At the rear of a server slide's inner channel sits the seat for the moving end of a cable arm, which pulls on it with up to 100 N, rearwards or down. From the rear edge of the channel's 1.2 mm web and its hidden face, the arm plugs onto a tongue 7.5 mm wide, 3 mm above the centre line, that ends 34 mm behind the edge, with its front face 5.5 mm towards the server, and clicks into a 3.5 × 12 mm hole 14 mm behind the edge and 15.5 mm above centre. The web has two slots 5 mm wide, 10.2 mm above and below centre, that run 19.8 mm in from the edge, and a 4 mm rivet 23 mm in; the channel's curled edges begin about 16 mm from centre, and 100,000 are needed a year.

The seat lies 5.5 mm nearer the server than the web's hidden face, so the bracket is a strip with one step: a foot behind the web, a riser just clear of the web's edge, and the seat plate. The riser stands 1.2 mm behind the edge, so that the 1 mm radius at its foot starts 0.2 mm behind it too. With only the riser's face 0.2 mm clear, the radius would start 0.8 mm ahead of the edge and run 0.4 mm into the web's corner, and the foot couldn't lie flat. A rearward pull bends the step with 100 × 5.5 = 550 N·mm. On 26.2 mm of width and 1.2 mm S355 that is about 88 MPa. A pull down loads the riser harder, by twisting it: taken at the middle of the tongue, 20 mm behind the riser, 100 × 20 = 2000 N·mm gives 3 × 2000 / (26.2 × 1.2²) = 159 MPa of shear. S355 yields at about 205 MPa in shear, so the riser holds, with little to spare.

The foot is 30.4 mm wide and stays inside the channel's curled edges. Two pressed ribs stand up from it into the web's slots, with 0.1 mm of play a side. They stiffen the foot. When the arm hangs down, the weld and the rivet take the turning load; the ribs, with their play, only back them up. The foot is welded to the web, and the rivet passes through both.

The bracket comes from a progressive die and is plated together with the channel. Notches on both sides of the tongue, 15 mm deep, let the arm's end slide over it. The riser's upper corner is cut away to clear the channel's edge.

The model, in OpenSCAD:

```openscad
/*
Arm bracket right. Seat for the cable arm's moving end: its foot lies under the inner web, its ribs in the web's slots.

x runs up from the channel's centre line, y rearwards, z towards the server. The web's rear edge is at y = 675,
its hidden face at z = INNER_Z, about 8.96.
*/

$fn = 96;
eps = 0.01;

INNER_T = 1.2;
INNER_R = 1.2;
RACE_R = 1.27;
BALL_Z = 5.75;
RACE_ANGLE = 30;
LAND = 0.2;
INNER_Z = BALL_Z + (RACE_R + INNER_T + INNER_R) * sin(RACE_ANGLE) + LAND * cos(RACE_ANGLE) + INNER_R;
INNER_TOP = INNER_Z + INNER_T;
INNER_REAR = 675;
DIE_R = 0.6;
RIVET_D = 4;
FIT = 0.1;
PLAY = 0.2;
LUG_Y = 652;

ARM_T = 1.2;
ARM_R = 1.0;
ARM_TOP = 14.5;
ARM_X = [-11, 27];
ARM_FOOT = [15.2, 646];
ARM_REAR = 700;
ARM_TONGUE_X = 3;
ARM_NOTCH = [12, 15];
ARM_TONGUE = [7.5, 9];
ARM_HOLE = [[15.5, 689], [3.5, 12]];

RIB_X = 10.2;
RIB_Y = 663;
RIB_SIZE = [1.6, 12, 1.6];
EMBOSS_R = 0.5;

bend = ARM_R + ARM_T;
foot_x = ARM_FOOT[0];
foot_y = ARM_FOOT[1];
knee_y = INNER_REAR + PLAY;  // the bend starts behind the web's edge, so the foot lies flat
tongue_length = ARM_TONGUE[1] + ARM_NOTCH[1] + bend;

function arc(centre, r, from, to, steps = $fn / 4) =
    [for (i = [0:steps]) let (a = from + (to - from) * i / steps) centre + r * [cos(a), sin(a)]];

module rounded(length, width, radius) {
    offset(r = radius)
        square([length - 2 * radius, width - 2 * radius], center = true);
}

// Pressed rib: a flat top and walls at 45 degrees. The walls run on eps below z = 0.
module emboss(length, width, height) {
    hull()
        for (x = [-1, 1], y = [-1, 1])
            translate([x * (length / 2 - EMBOSS_R), y * (width / 2 - EMBOSS_R), -eps])
                cylinder(h = height + eps, r1 = EMBOSS_R + height + eps, r2 = EMBOSS_R);
}

module ribs(z) {
    for (x = [-RIB_X, RIB_X])
        translate([x, RIB_Y, z])
            emboss(RIB_SIZE[0], RIB_SIZE[1], RIB_SIZE[2]);
}

module arm() {
    lower = [knee_y, INNER_Z + ARM_R];
    upper = [knee_y + ARM_R + bend, ARM_TOP - bend];

    difference() {
        translate([ARM_X[0], 0, 0])
            rotate([90, 0, 90])
                linear_extrude(ARM_X[1] - ARM_X[0])
                    polygon(concat(
                        [[knee_y - eps, INNER_Z]],
                        arc(lower, ARM_R, -90, 0),
                        arc(upper, bend, 180, 90),
                        [[ARM_REAR, ARM_TOP], [ARM_REAR, ARM_TOP - ARM_T]],
                        arc(upper, ARM_R, 90, 180),
                        arc(lower, bend, 0, -90),
                        [[knee_y - eps, INNER_Z - ARM_T]]
                    ));
        translate([foot_x, INNER_REAR - 5, INNER_TOP + 3 * PLAY - 10])
            cube([20, 10, 10]);
    }
}

module foot() {
    translate([0, 0, INNER_Z - ARM_T])
        difference() {
            translate([-foot_x, foot_y, 0])
                cube([2 * foot_x, knee_y - foot_y, ARM_T]);
            translate([0, LUG_Y, -eps])
                cylinder(h = ARM_T + 2 * eps, d = RIVET_D + FIT);
        }
}

// notches beside the tongue, and the arm's catch hole
module notch() {
    translate([ARM_TONGUE_X, ARM_REAR, ARM_TOP - ARM_T - eps])
        linear_extrude(ARM_T + 2 * eps)
            rounded(ARM_NOTCH[0], 2 * ARM_NOTCH[1], 1);
}

module catch() {
    translate([ARM_HOLE[0][0], ARM_HOLE[0][1], ARM_TOP - ARM_T - eps])
        linear_extrude(ARM_T + 2 * eps)
            rounded(ARM_HOLE[1][0], ARM_HOLE[1][1], DIE_R);
}

module tongue() {
    translate([ARM_TONGUE_X, ARM_REAR + ARM_TONGUE[1] - tongue_length / 2, ARM_TOP - ARM_T])
        linear_extrude(ARM_T)
            rounded(ARM_TONGUE[0], tongue_length, 1.5);
}

union() {
    difference() {
        union() {
            arm();
            foot();
            ribs(INNER_Z);
        }
        ribs(INNER_Z - ARM_T);
        notch();
        catch();
    }
    tongue();
}
```
